This cuff holds the wearer's upper arm to a powered arm link.

Take distances down the link from the shoulder axis, and inward from the link's inner face. The link is a flat bar 22 mm wide with M4 threads at 149 and 169. A clamp screw at 178 may stand slightly proud of it.

The arm's centre line lies 79.5 mm inward at 150 and leans a further 10° inward going down. Allow for an arm of 46 mm radius in a 4 mm padded band, which peels out. A 38 mm strap, 1.5 mm thick, closes the open side; one end is sewn, and the other is pulled tight by the free hand.

The drive pushes the arm forward or back with up to 120 N at 150. The cuff is worn all day, in sweat and rain. 80 are needed a year.

Arm and band give a bore of 50 mm radius, tilted 10° to the foot. That tilt, the hollow foot and the strap bars in one piece suit powder printing in PA12, without tools.

The shell is 64 mm long and wraps about 130°, so the arm goes in from the open side. Its wall grows from under 3 mm at the edges to 4.5 at the foot, where the push bends it most.

The foot is 36 × 22 mm. The push of 120 N acts 79.5 mm from the link and tips the foot about its edge, 11 mm from the screws: 9,500 / 11 / 2 = 430 N on each M4. The screws go in from inside the cuff, through a 4 mm floor. A small recess clears the clamp screw's tip.

A 6 mm bar at each edge, between two cheeks 40 mm apart, takes the strap. It is set outward, so that the strap leaves it in line with the bore.

CAD program (CadQuery, mm):

```python
"""Upper cuff. x runs down the link from the shoulder axis, and z outward; the link's inner face lies at z = -15."""

import math
import cadquery as cq

SHOULDER_INBOARD = 68
ARM_LEAN = 10  # going down, the wearer's arm leans inward from the link at this angle
LINK_Z = -7
LINK_T = 8
BAR_W = 22
CLAMP_SCREWS = (178, 192)


class Cuff:
    """A shell on a link, a padded band in it and a strap over its opening."""

    def __init__(self, r, along, inboard, lean):
        self.r = r  # inside of the shell
        self.along = along
        self.inboard = inboard
        self.lean = lean
        self.at = cq.Location((along, 0, -inboard), (0, 1, 0), lean)


UPPER_CUFF_AT, ARM_SLOPE = 150, math.tan(math.radians(ARM_LEAN))
UPPER_CUFF = Cuff(50, UPPER_CUFF_AT, SHOULDER_INBOARD + UPPER_CUFF_AT * ARM_SLOPE, ARM_LEAN)
CUFF_T = 2.5
CUFF_ROOT = 4.5
CUFF_L = 64
CUFF_WRAP = 140
CUFF_FOOT = 36
CUFF_SCREWS = (149, 169)
CUFF_BAR = 6
CUFF_BAR_TURN = 76
CUFF_CHEEK = 6
WEB_T = 1.5
STRAP_W = 38
CLEARANCE = {2.5: 2.9, 3: 3.4, 4: 4.5, 5: 5.5, 6: 6.6}


def sin(angle):
    return math.sin(math.radians(angle))


def cos(angle):
    return math.cos(math.radians(angle))


def polar(r, angle):
    return r * cos(angle), r * sin(angle)


EASE = 1.6
CUFF_WRAP_R = (CUFF_BAR + WEB_T) / 2


def cuff_bar_r(cuff):
    return math.hypot(cuff.r + WEB_T / 2 + CUFF_WRAP_R, EASE)


def cuff_shell(cuff, foot_z):
    """A part of a tube round the arm, on a foot that lies against the link."""
    # drawn with x along the arm and z toward the link
    outline = (
        cq.Workplane("XY", origin=(0, 0, cuff.r * cos(CUFF_WRAP / 2) + 1.6 * CUFF_T))
        .box(CUFF_L, 2 * cuff.r * sin(CUFF_WRAP / 2), 2 * cuff.r, centered=(True, True, False))
        .edges("|Z").fillet(8)
    )
    shell = (
        cq.Workplane("YZ", origin=(0, 0, CUFF_ROOT - CUFF_T + 1))  # the wings thicken toward the foot
        .circle(cuff.r + CUFF_T - 1)
        .extrude((CUFF_L + 2) / 2, both=True)
        .intersect(outline)
    )
    for way in (1, -1):  # a bar between two cheeks takes each end of the strap
        bar, root = polar(cuff_bar_r(cuff), way * CUFF_BAR_TURN), polar(cuff.r + 1, way * (CUFF_WRAP / 2 - 18))
        middle = ((bar[0] + root[0]) / 2, (bar[1] + root[1]) / 2)
        turn = math.degrees(math.atan2(bar[1] - root[1], bar[0] - root[0]))
        for side in (1, -1):
            cheek = (
                cq.Workplane("ZY", origin=(side * (STRAP_W + CUFF_CHEEK + 2) / 2, 0, 0))  # x toward the link
                .pushPoints([middle])
                .slot2D(math.dist(bar, root) + CUFF_BAR + 2, CUFF_BAR + 2, turn)
                .extrude(CUFF_CHEEK / 2, both=True)
            )
            shell = shell.union(cheek)
        shell = shell.union(
            cq.Workplane("ZY").pushPoints([bar]).circle(CUFF_BAR / 2).extrude((STRAP_W + 4) / 2, both=True)
        )
    arm = cq.Workplane("YZ").circle(cuff.r).extrude(CUFF_L, both=True)

    foot_h = cuff.inboard + foot_z - cuff.r / 2
    foot = (
        cq.Workplane("XY", origin=(cuff.along + cuff.r * sin(cuff.lean), 0, foot_z - foot_h))
        .box(CUFF_FOOT, BAR_W, foot_h, centered=(True, True, False))
    )
    return (
        cq.Workplane(obj=shell.val().moved(cuff.at))
        .union(foot)
        .cut(cq.Workplane(obj=arm.val().moved(cuff.at)))
    )


UPPER_CUFF_SEAT = LINK_Z - LINK_T - 4


def make_upper_cuff():
    points = [(x, 0) for x in CUFF_SCREWS]
    # the foot is hollow over its screws
    hollow = (
        cq.Workplane("XY", origin=(sum(CUFF_SCREWS) / 2, 0, UPPER_CUFF_SEAT - UPPER_CUFF.r))
        .box(CUFF_FOOT - 5, BAR_W - 7, UPPER_CUFF.r, centered=(True, True, False))
        .edges("|Z").fillet(3)
    )
    screws = (
        cq.Workplane("XY", origin=(0, 0, UPPER_CUFF_SEAT))
        .pushPoints(points)
        .circle(CLEARANCE[4] / 2)
        .extrude(4)
    )
    # room for the tip of the nearer clamp screw
    tip = cq.Workplane("XY", origin=(CLAMP_SCREWS[0], 0, LINK_Z - LINK_T)).circle(3.2).extrude(-1.5)
    return cuff_shell(UPPER_CUFF, LINK_Z - LINK_T).cut(hollow).cut(screws).cut(tip)


result = make_upper_cuff()
```
